- Job: closes the gap between a robot's cooling fan and the ribs under its vented roof, so that the fan draws fresh air through the vent and not warm air from inside.
- Ribs: a rectangular frame, 56 mm across and 77 mm fore and aft between the ribs' middles, ribs up to 1.6 mm thick and 11 mm deep. Their tips lie in one plane, which rises 3 degrees to the rear. The front and rear ribs hang plumb, not square to the roof.
- Fan: 40 mm square with 4 mm corners, axis vertical, under the middle of the frame. Its top is 3.5 mm below the rib tips there.
- The roof, with this part on it, is lowered over the fan by hand and may not touch it when running.
- Outdoor air, some dust; no load but its own weight.
- 100 a year.

The two neighbours are tilted to each other by 3 degrees and meet by hand, so I want something soft that needs no exact fit. Foam sheet, cut by laser, needs no tool and is glued to the rib tips.

The outline is 58 x 79 mm, about 1 mm beyond the ribs' middles all round, so it covers their tips. At 6 mm thick it reaches 2.5 mm below the fan's top at mid-length, 3.6 mm at the window's front edge and 1.4 mm at its rear edge, and the air has to turn through a narrow gap to leak past. The window is 42 mm square, which leaves 1 mm round the fan.

Because the sheet follows the roof's slope, a hole square to it drifts rearward with depth. I set the piece 14 x tan 3° = 0.7 mm ahead, where 14 mm is the depth from the roof to the foam's mid-thickness. That brings the window over the fan. The front and rear ribs hang plumb, so their tips come ahead too, by 11 x tan 3° = 0.6 mm. On the tips the foam therefore sits only 0.2 mm ahead of the frame: 1.1 mm past the front rib's middle and 0.8 mm past the rear one's.

The part in build123d (millimetres):

```python
"""Fan baffle. It closes the ribs' frame round the fan. The origin is on its underside, square to the roof below the middle of the frame, with y to the rear; for the roof's slope the piece is set ahead of it."""

import math
from build123d import *

TOP_SLOPE = 3
RIB_X = 28
RIB_Y = (80, 157)
RIB_H = 11
BAFFLE_T, BAFFLE_GAP, BAFFLE_LAP = 6, 1, 1  # foam under the ribs, so that the fan draws through the vent
FAN_W = 40
CUT = Mode.SUBTRACT

with BuildPart() as baffle:
    with BuildSketch():
        with Locations((0, -(RIB_H + BAFFLE_T / 2) * math.tan(math.radians(TOP_SLOPE)))):
            RectangleRounded(2 * (RIB_X + BAFFLE_LAP), RIB_Y[1] - RIB_Y[0] + 2 * BAFFLE_LAP, 1)
            RectangleRounded(FAN_W + 2 * BAFFLE_GAP, FAN_W + 2 * BAFFLE_GAP, 4, mode=CUT)
    extrude(amount=BAFFLE_T)

result = baffle.part
```
